- Closed housing for electronics under the nose of a spraying drone, and again under its tail. 600 a year.
- Datum: centre of the top rim, +X away from the frame, Z up.
- It hangs under a deck with an 84 × 152 mm opening, on M3 fixings at (±28, ±87), (0, ±87) and (±53, 0), with a flat gasket between.
- Inside: a board or radio up to 72 × 136 mm, on M3 screws at (±28, ±58). The board is 2 mm thick; its plugs stand 30 mm above it and are fitted from above.
- Leads arrive from the frame side at y = ±15.5 and ±46.5, 22 mm below the rim. They pass four grommets made for 25 mm holes in a 1.5 mm wall, then turn down to the plugs.
- The +X end sits 2 to 4° higher.
- Contents under 0.5 kg. Sun, pesticide mist and hosing from below.

Sun and spray point to ASA. At 600 a year one injection mould pays for itself, provided it stays a plain open-and-shut tool. So the walls have 2° of draft, and the grommet holes are drilled in a jig instead of being formed by slides. The drain would need only a plain pin in the mould, but is drilled in the same jig.

The body is 92 × 160 mm outside at the rim, with a 12 mm brim for gasket and fixings. The wall is 1.5 mm throughout, as the grommets need.

Depth follows from the stack. Four bosses, 10 mm high with melted-in M3 inserts, keep the board off a wet floor. With 98 mm outside, the plugs end about 54 mm below the rim, which leaves some 32 mm under the leads' axis for them to turn down.

Any water that gets in runs to the frame side, so a 3 mm drain sits there at x = -32. Floor edges are rounded by 10 mm outside.

The model, in build123d:

```python
"""Tub."""

import math
from build123d import *

CLEAR = {3: 3.4, 4: 4.5, 5: 5.5, 6: 6.6}  # clearance holes
TUB_L = 92
TUB_W = 160
TUB_R = 18
TUB_H = 98
TUB_WALL = 1.5
TUB_DRAFT = 2
BRIM = 12
TUB_BOLTS = [(x, y) for x in (-28, 28) for y in (-87, 87)] + [(-53, 0), (53, 0)]
TUB_STUDS = [(0, y) for _, y in TUB_BOLTS[:2]]  # under the tail the other six fixings also hold a cover on top of the deck; these two keep the tub on while it is off
TUB_BOSSES = [(x, y) for x in (-28, 28) for y in (-58, 58)]
TUB_BOSS_H = 10
GROMMETS_Y, GROMMET_HOLE, GROMMET_DOWN = (-46.5, -15.5, 15.5, 46.5), 25, 22  # every plug and lug passes the bare hole
TUB_DRAIN = (3, -32)  # diameter, and place at the low end of the floor
LOW = (Align.CENTER, Align.CENTER, Align.MIN)


def tan(degrees):
    return math.tan(math.radians(degrees))


GROMMETS = [Pos(-TUB_L / 2 + GROMMET_DOWN * tan(TUB_DRAFT), y, -GROMMET_DOWN) * Rot(0, -90 - TUB_DRAFT, 0) for y in GROMMETS_Y]


def tub_brim(holes=(*TUB_BOLTS, *TUB_STUDS)):
    """The sketch of the brim with its fixing holes, not yet opened in the middle."""
    with BuildSketch() as sketch:
        RectangleRounded(TUB_L + 2 * BRIM, TUB_W + 2 * BRIM, TUB_R + BRIM)
        with Locations(*holes):
            Circle(CLEAR[3] / 2, mode=Mode.SUBTRACT)
    return sketch.sketch


def drafted_box(inset, height, draft, edge):
    """The tub's outside or, with an inset, the room inside it; a negative height runs down from z = 0."""
    with BuildPart() as body:
        with BuildSketch():
            RectangleRounded(TUB_L - 2 * inset, TUB_W - 2 * inset, TUB_R - inset)
        extrude(amount=height - math.copysign(inset, height), taper=draft)
        fillet(body.faces().sort_by(Axis.Z)[-1 if height > 0 else 0].edges(), edge - inset)
    return body.part


drilled = True

floor = TUB_WALL - TUB_H
with BuildPart() as tub:
    add(drafted_box(0, -TUB_H, TUB_DRAFT, 10))
    extrude(tub_brim(), -TUB_WALL)
    fillet(tub.faces().filter_by(Plane.XY).sort_by(Axis.Z)[1].inner_wires().sort_by(SortBy.LENGTH)[-1].edges(), 0.6)
    add(drafted_box(TUB_WALL, -TUB_H, TUB_DRAFT, 10), mode=Mode.SUBTRACT)
    with Locations(*[(x, y, floor) for x, y in TUB_BOSSES]):  # bosses for M3 inserts
        Cone(4.2, 3.9, TUB_BOSS_H, align=LOW)
        Cone(1.9, 2, TUB_BOSS_H, align=LOW, mode=Mode.SUBTRACT)
    fillet(tub.edges().filter_by(lambda e: e.is_closed and e.geom_type == GeomType.CIRCLE and abs(e.radius - 4.2) < 0.01), 0.6)
    if drilled:
        with Locations(*GROMMETS):
            Cylinder(GROMMET_HOLE / 2, 4 * TUB_WALL, mode=Mode.SUBTRACT)
        with Locations((TUB_DRAIN[1], 0, floor)):
            Cylinder(TUB_DRAIN[0] / 2, 4 * TUB_WALL, mode=Mode.SUBTRACT)

result = tub.part
```
